A drone's spray tank, two pumps and a sediment bowl are joined to a plastic manifold by hand, and this part draws each joint together. The manifold's port has an M52 x 2 outside thread, 13 mm long up to its end face. On that face, 1.6 mm above it, sits a flange 49 mm across and 3 mm thick with a 36 mm neck behind it, sealed by a 42 x 2 mm O-ring that is squeezed by 20 %. The joints must hold pesticide at up to 0.5 bar, and the tank's joint also carries the 1.2 kg that hang below it, at up to 5 g. It is undone with wet gloves for cleaning, and 8000 are used a year.

The joint needs little force: 0.5 bar on a 46 mm circle is 83 N, and 1.2 kg at 5 g adds 59 N. Squeezing the O-ring takes about 1.3 N per mm of its 138 mm, some 180 N more. Together these 320 N shear the thread with less than 1 MPa. Chemical resistance and grip matter more, so I choose polypropylene.

The nut is 20 mm high. A 3 mm lip with a 37 mm hole passes the neck and bears on the flange's back, over a ring 6 mm wide. Below the flange, 12.4 mm of thread reaches over the port, nearly all that the port offers.

Outside it is 59 mm, which leaves more than 3 mm of wall round the thread. Twenty ribs bring it to about 62 mm and give wet gloves a hold without a spanner.

An unscrewing mould for the thread would be dear at 8000 a year. The nut is moulded with a plain bore instead, on a simple core with draft, and the thread is turned afterwards in one chucking.

The model, in CadQuery:

```python
"""Union nut. z runs outward along the port from the manifold's middle; the port's end face lies at z = 50."""

import math
import cadquery as cq

DRAFT = 1
UNION_D = 52
PORT_REACH = 50
STUB_D = 36
STUB_FLANGE = (49, 3)
GASKET_T = 1.6
NUT_D = 60
NUT_H = 20
NUT_LIP = 3
NUT_RIBS = 20

NUT_TOP = PORT_REACH + GASKET_T + STUB_FLANGE[1] + NUT_LIP

z0, lip = NUT_TOP - NUT_H, NUT_TOP - NUT_LIP
bore = UNION_D / 2
slope = math.tan(math.radians(DRAFT))

# Body with the bore and the lip's opening
outer = (NUT_D - 1) / 2
nut = (
    cq.Workplane("XZ")
    .polyline([
        (bore, z0),
        (outer, z0),
        (outer - NUT_H * slope, NUT_TOP),
        ((STUB_D + 1) / 2, NUT_TOP),
        ((STUB_D + 1) / 2, lip),
        (bore, lip),
    ])
    .close()
    .revolve(360, (0, 0), (0, 1))
)

# Grip rib, narrowing by the draft on all sides
rib_h = NUT_H - 1
inset = rib_h * slope
x0, x1 = NUT_D / 2 - 2, NUT_D / 2 + 1.2
w0, w1 = 2.4, 1
flank = (w0 - w1) / (x1 - x0)
side = inset * math.hypot(1, flank)
t0, t1 = w0 - inset * flank - side, w1 + inset * flank - side
rib = (
    cq.Workplane("XY", origin=(0, 0, z0))
    .polyline([(x0, -w0), (x1, -w1), (x1, w1), (x0, w0)])
    .close()
    .workplane(offset=rib_h)
    .polyline([(x0 + inset, -t0), (x1 - inset, -t1), (x1 - inset, t1), (x0 + inset, t0)])
    .close()
    .loft(ruled=True)
)

for k in range(NUT_RIBS):
    nut = nut.union(rib.rotate((0, 0, 0), (0, 0, 1), 360 * k / NUT_RIBS))

result = nut
```
